Fingers turn this part clockwise through 190° to lock a juicer to the worktop, against up to 0.95 N m, and it must stop positively at both ends. All depths are from the face of a round boss on the stand, 34.6 mm across: a steel shaft on the boss's axis ends 2.5 mm outside it, flattened to 9.8 × 2 mm over its last 12 mm, with a 4 mm eye 6 mm from the tip. The boss has a central hole of 14.2 mm at its narrowest, and a track 3 mm deep between radii 9.3 and 15.0 mm; seen from outside in the released position, with the flat's wide side horizontal, the track runs from 105° through 0° to −115°, anticlockwise from the right. Kitchen splashes and wet hands are normal; 100,000 a year.

ABS moulded straight over the shaft's end needs no screw: the flat carries the torque and plastic through the eye stops it pulling off. A hub 13.6 mm in diameter and 9.7 mm long surrounds the flat and turns in the boss.

A lug 30° wide stands in the 220° track, which leaves exactly 190° of turn. It is 2.5 mm deep and has 0.4 mm of radial room on each side.

The disc is 31.4 mm across, inside the boss's edge. A wing 28.5 mm long and 17 mm high gives the fingers their lever: 0.95 N m across its ends is 33 N on each. The wing is cored by two pockets from behind and a round hole from the front, and the hub beside the flat, so that thick plastic doesn't sink. The front hole has a shoulder for a closing plug.

CAD program (FreeCAD, mm):

```python
"""Lock knob, in the released position.

The origin is on the boss's axis, 0.2 mm outside its face; seen from outside, X points right, Y up and Z toward the viewer.
"""

from math import atan2, cos, radians, sin, sqrt, tan

import FreeCAD as App
import Part
from FreeCAD import Vector

WALL, PLAY, DRAFT = 2.5, 0.2, 0.6
BOSS_R = 17.5
BOSS_Y = 54.5
BOSS_DEEP = 3
SHAFT_D = 5
SHAFT_Y, SHAFT_FLAT, EYE_D = (-57, 58.35), 12, 4  # the knob keys through an eye in the flat
KNOB_R, KNOB_T, KNOB_H = 15.7, 3, 17
WING_L, WING_W, WING_END = 28.5, 14.5, 7.5
KNOB_HUB_R = 6.8
KNOB_HUB_L = 9.7
LUG_ANGLES = (75, 105)
PLUG_R = 5.5
PLUG_SEAT = 2.9
FLAT_W, FLAT_T = 1.96, 0.4  # a hammered end's width and thickness, in rod diameters

ORIGIN = Vector(0, 0, 0)
X_AXIS, Y_AXIS, Z_AXIS = Vector(1, 0, 0), Vector(0, 1, 0), Vector(0, 0, 1)


def outline(corners):
    """A closed wire through corners (point, radius); radius 0 leaves a corner sharp."""
    bends = []
    for i, (p, r) in enumerate(corners):
        if not r:
            bends.append((p, p, p))
            continue
        u = (corners[i - 1][0] - p).normalize()
        v = (corners[(i + 1) % len(corners)][0] - p).normalize()
        half = u.getAngle(v) / 2
        middle = p + (u + v).normalize() * (r / sin(half) - r)
        bends.append((p + u * (r / tan(half)), middle, p + v * (r / tan(half))))

    edges = []
    for i, (start, middle, end) in enumerate(bends):
        edges.append(Part.LineSegment(bends[i - 1][2], start).toShape())
        if corners[i][1]:
            edges.append(Part.Arc(start, middle, end).toShape())
    return Part.Wire(edges)


def turned(*corners):
    """A body of revolution: corners (r, z) or (r, z, radius) about Z."""
    profile = outline([(Vector(c[0], 0, c[1]), c[2] if len(c) > 2 else 0) for c in corners])
    return Part.Face(profile).revolve(ORIGIN, Z_AXIS, 360)


def sector(r0, r1, a0, a1, z, height):
    """The part of a ring between two angles."""
    base = Vector(0, 0, z)
    ring = Part.makeCylinder(r1, height, base, Z_AXIS, a1 - a0).cut(
        Part.makeCylinder(r0, height, base)
    )
    return ring.rotated(ORIGIN, Z_AXIS, a0)


def wing_section(grow):
    x, y = WING_L / 2 + grow, WING_END / 2 + grow
    crown = WING_W / 2 + grow
    r = 1.5

    # the crown's arc, and the rounding between it and the straight end
    rise = crown - y
    arc_r = (x**2 + rise**2) / (2 * rise)
    arc_y = crown - arc_r
    round_x = x - r
    round_y = arc_y + sqrt((arc_r - r) ** 2 - round_x**2)
    angle = atan2(round_y - arc_y, round_x)
    center = Vector(round_x, round_y, 0)
    side = center + Vector(r, 0, 0)
    middle = center + Vector(r * cos(angle / 2), r * sin(angle / 2), 0)
    top = center + Vector(r * cos(angle), r * sin(angle), 0)

    def flipped(p):
        return Vector(-p.x, p.y, 0)

    edges = []
    for s in (1, -1):
        edges += [
            Part.LineSegment(flipped(side) * -s, side * s).toShape(),
            Part.Arc(side * s, middle * s, top * s).toShape(),
            Part.Arc(top * s, Vector(0, crown * s, 0), flipped(top) * s).toShape(),
            Part.Arc(flipped(top) * s, flipped(middle) * s, flipped(side) * s).toShape(),
        ]
    return Part.Wire(edges)


def core_section(width, height):
    x, y = width / 2, height / 2
    return outline([(Vector(*c, 0), 1.2) for c in ((-x, -y), (x, -y), (x, y), (-x, y))])


def knob_body():
    knob = turned(
        (0, -KNOB_HUB_L),
        (KNOB_HUB_R - 0.12, -KNOB_HUB_L),
        (KNOB_HUB_R, 0),
        (KNOB_R, 0, 0.5),
        (KNOB_R - 0.1, KNOB_T - 0.6, 1.5),
        (0, KNOB_T + 0.4),
    )
    wing = Part.makeLoft(
        [
            wing_section(0.7).translated(Vector(0, 0, 1)),
            wing_section(0).translated(Vector(0, 0, KNOB_H)),
        ],
        True,
    )
    wing_top = max(wing.Faces, key=lambda f: f.CenterOfMass.z)
    wing = wing.makeFillet(0.8, wing_top.Edges)
    lug_h = BOSS_DEEP - 0.5
    lug = sector(KNOB_HUB_R + WALL + 0.4, BOSS_R - WALL - 0.4, *LUG_ANGLES, -lug_h, lug_h)
    knob = knob.fuse(wing).fuse(lug)

    # cored from behind
    core = Part.makeLoft(
        [
            core_section(4.8, 6).translated(Vector(9.9, 0, 0)),
            core_section(3.8, 5).translated(Vector(9.9, 0, KNOB_H - WALL)),
        ],
        True,
    )
    knob = knob.cut(core).cut(core.mirror(ORIGIN, X_AXIS))

    # cored on both sides of the shaft's flat
    core_r, core_h = KNOB_HUB_R - 1.8, KNOB_HUB_L + 1
    draft = core_h * tan(radians(DRAFT))
    web_y = (SHAFT_D + 0.6) / 2
    z0, z1 = -KNOB_HUB_L, -KNOB_HUB_L + core_h
    web = Part.Face(
        Part.makePolygon(
            [
                Vector(-10, -web_y, z0),
                Vector(-10, web_y, z0),
                Vector(-10, web_y + draft, z1),
                Vector(-10, -web_y - draft, z1),
                Vector(-10, -web_y, z0),
            ]
        )
    ).extrude(Vector(20, 0, 0))
    hub_core = Part.makeCone(core_r, core_r - draft, core_h, Vector(0, 0, z0)).cut(web)

    floor, seat = -SHAFT_Y[0] - BOSS_Y + 1.6, KNOB_H - PLUG_SEAT
    plug = turned(
        (0, floor),
        (PLUG_R - 0.7, floor, 1),
        (PLUG_R - 0.5, seat),
        (PLUG_R + 0.1, seat),
        (PLUG_R + 0.1, KNOB_H),
        (0, KNOB_H),
    )
    return knob.cut(hub_core).cut(plug)


def shaft_in_knob():
    """The shaft's flat with its eye, as it sits in the hub."""
    end = -(SHAFT_Y[0] + BOSS_Y + PLAY)
    width, thickness = FLAT_W * SHAFT_D, FLAT_T * SHAFT_D
    flat = Part.makeBox(
        width, thickness, SHAFT_FLAT, Vector(-width / 2, -thickness / 2, end - SHAFT_FLAT)
    )
    eye = Part.makeCylinder(
        EYE_D / 2, 2 * SHAFT_D, Vector(0, -SHAFT_D, end - SHAFT_FLAT / 2), Y_AXIS
    )
    return flat.cut(eye)


result = knob_body().cut(shaft_in_knob()).removeSplitter()
Part.show(result)
```
